About once a week, someone turns a butterfly valve by hand through this worm wheel, with 70 N m over 90 degrees; the rest of the time eccentrics of 5 mm throw hold the worm 6.1 mm further out, 1.1 mm clear of the teeth, and the wheel only passes the air drive's torque, up to 251 N m, from a coupling to the valve's stem. Heights count from the gear case's base: 40 mm bores hold it below 20 mm and above 60.6 mm and must keep water out, the stem's 17 mm square reaches up to 17 mm, and the coupling's equal square fills 21 to 45 mm under a 24 mm collar. The single-start, right-hand worm has module 2.5, a 29 mm pitch diameter and an axis that in mesh lies 60.9 mm away at 39.3 mm height, for a ratio of 37, and on the far side two stop screws at 41.5 mm height, 30 mm either side of the axis, end 24.3 mm from it and take 10.4 kN; 2,000 a year.

Only part of a wheel is needed for 90 degrees. The teeth, spaced for 37 in a full circle, cover about 150 degrees, which leaves some 30 degrees beyond the worm at each end. Where the rest is missing, two flat faces 24 mm from the axis meet the stop screws.

Sand-cast GJS-600 gives this shape, and its teeth can be induction hardened. They are hobbed straight across the 24 mm face and so touch the worm only at a point. The tooth force is 70 / 0.0464 = 1,500 N, and hardened teeth should bear that weekly, still to be tested. Winding on hard against a stop loads them far more: 10,400 x 30 / 46.4 = 6,700 N. Even spread over the whole face, that bends a tooth's root with about 290 MPa, against a yield of 370 MPa, and at a point it is worse. The teeth may break there, so the test must include this load before the wheel is released.

The 46 mm shoulder from 20 to 60 mm sets the height with 0.6 mm of float. A 17 mm square runs through for stem and coupling, and widens to a 25 mm bore at 45 mm, so the collar rests on a ledge. Each ground journal has an O-ring groove with a 36 mm root.

The part in build123d (millimetres):

```python
"""Quadrant."""

from math import acos, atan, cos, degrees, pi, radians, sin, tan
from build123d import *

Z = Vector(0, 0, 1)
SIDES = (-1, 1)
RUN = 0.05
SQUARE = 17
BOX_H = 61
MODULE = 2.5
WHEEL_TEETH = 37
WORM_D = 29
LEAD_ANGLE = degrees(atan(MODULE / WORM_D))
WHEEL_D = MODULE * WHEEL_TEETH / cos(radians(LEAD_ANGLE))
THROW = 5
MESH_ANGLE = 15
ECC_Z = 38
MESH_Z = ECC_Z + THROW * sin(radians(MESH_ANGLE))
JOURNAL_D, JOURNAL_Z, SHOULDER_D, SHOULDER_Z, SECTOR_T, STOP_X, SOCKET_Z = 40, (2, 76), 46, (20, 60), 24, 24, 45
SECTOR_SEALS = (11, 68)
COUPLING_D = 24
BACKLASH = 0.2


def polar(r, angle):
    return r * cos(radians(angle)), r * sin(radians(angle))


def boss(d, at, way, length, mode=Mode.ADD):
    add(Solid.make_cylinder(d / 2, length, Plane(at, z_dir=way)), mode=mode)


def hole(d, at, way, depth):
    boss(d, at, way, depth, Mode.SUBTRACT)


def turned(outline, way=Z, rounds=()):
    """An outline of (radius, place along the axis), revolved; rounds are (corner, radius)."""
    plane = Plane.XZ if way == Z else Plane((0, 0, 0), x_dir=Z, z_dir=Z.cross(way))
    with BuildPart() as part:
        with BuildSketch(plane) as section:
            with BuildLine():
                Polyline(*outline, close=True)
            make_face()
            for corner, radius in rounds:
                fillet(section.vertices().sort_by_distance((*outline[corner], 0))[0], radius)
        revolve(axis=Axis((0, 0, 0), way))
    return part.part


def ring(inner, outer, start, end, way=Z):
    return turned([(inner / 2, start), (outer / 2, start), (outer / 2, end), (inner / 2, end)], way)


def groove(root, at, width, way=Z):
    add(ring(root, root + 10, at - width / 2, at + width / 2, way), mode=Mode.SUBTRACT)


def seal_groove(bore, cord, squeeze=0.2):
    """Root diameter and width of the groove in a shaft for an O-ring."""
    return bore - 2 * cord * (1 - squeeze), round(1.3 * cord, 1)


def gear(teeth, shift=0, helix=0):
    """An involute outline of 20 degrees, with a tooth on +x."""
    pitch_r = MODULE * teeth / 2 / cos(radians(helix))
    pressure = atan(tan(radians(20)) / cos(radians(helix)))
    base, root, tip = pitch_r * cos(pressure), pitch_r + (shift - 1.25) * MODULE, pitch_r + (shift + 1) * MODULE
    half = (pi / 2 + 2 * shift * tan(radians(20))) / teeth - BACKLASH / 4 / pitch_r + tan(pressure) - pressure
    low = max(base, root)
    flank = [(r, degrees(half - tan(acos(base / r)) + acos(base / r))) for r in (low + (tip - low) * (k / 5) ** 1.5 for k in range(6))]
    with BuildSketch() as outline:
        with BuildLine():
            for a in (360 * k / teeth for k in range(teeth)):
                for s in SIDES:
                    Spline(*[polar(r, a + s * t) for r, t in flank])
                    if root < low:
                        Line(polar(root, a + s * flank[0][1]), polar(low, a + s * flank[0][1]))
                ThreePointArc(*[polar(tip, a + s * flank[-1][1]) for s in (-1, 0, 1)])
                ThreePointArc(*[polar(root, a + t) for t in (flank[0][1], 180 / teeth, 360 / teeth - flank[0][1])])
        make_face()
    return outline.sketch


def sector_plan(grow=0, tip=0):
    with BuildSketch() as plan:
        with Locations((STOP_X + grow, -STOP_X - grow)):
            RectangleRounded(200, 200, STOP_X + grow, align=(Align.MAX, Align.MIN))
        Circle(WHEEL_D / 2 + MODULE + grow + tip, mode=Mode.INTERSECT)
    return plan.sketch


QUADRANT_HUB = [(JOURNAL_D / 2 - 1, JOURNAL_Z[0]), ((JOURNAL_D - RUN) / 2, JOURNAL_Z[0] + 1), ((JOURNAL_D - RUN) / 2, SHOULDER_Z[0]), (SHOULDER_D / 2, SHOULDER_Z[0]),
                (SHOULDER_D / 2, SHOULDER_Z[1]), ((JOURNAL_D - RUN) / 2, SHOULDER_Z[1]), ((JOURNAL_D - RUN) / 2, JOURNAL_Z[1] - 1), (JOURNAL_D / 2 - 1, JOURNAL_Z[1])]

# The teeth run straight across, without a throat, and are hardened to bear the point contact that follows
twist, low = degrees(SECTOR_T * tan(radians(LEAD_ANGLE)) / (WHEEL_D / 2)), MESH_Z - SECTOR_T / 2
teeth = Pos(0, 0, low) * Rot(0, 0, -twist / 2) * gear(WHEEL_TEETH, helix=LEAD_ANGLE).face()
with BuildPart() as quadrant:
    add(Solid.extrude_linear_with_rotation(teeth, (0, 0, low), (0, 0, SECTOR_T), twist))
    with BuildSketch():
        add(sector_plan(tip=1))
    extrude(amount=BOX_H, mode=Mode.INTERSECT)
    add(turned([(0, JOURNAL_Z[0]), *QUADRANT_HUB, (0, JOURNAL_Z[1])]))
    for z in SECTOR_SEALS:
        root, width = seal_groove(JOURNAL_D, 2.5)
        groove(root, z, width)
    hole(COUPLING_D + 1, (0, 0, SOCKET_Z), Z, BOX_H)
    Box(SQUARE, SQUARE, 2 * BOX_H, mode=Mode.SUBTRACT)
    hole(SQUARE + 0.5, (0, 0, 0), Z, BOX_H)

result = quadrant.part
```
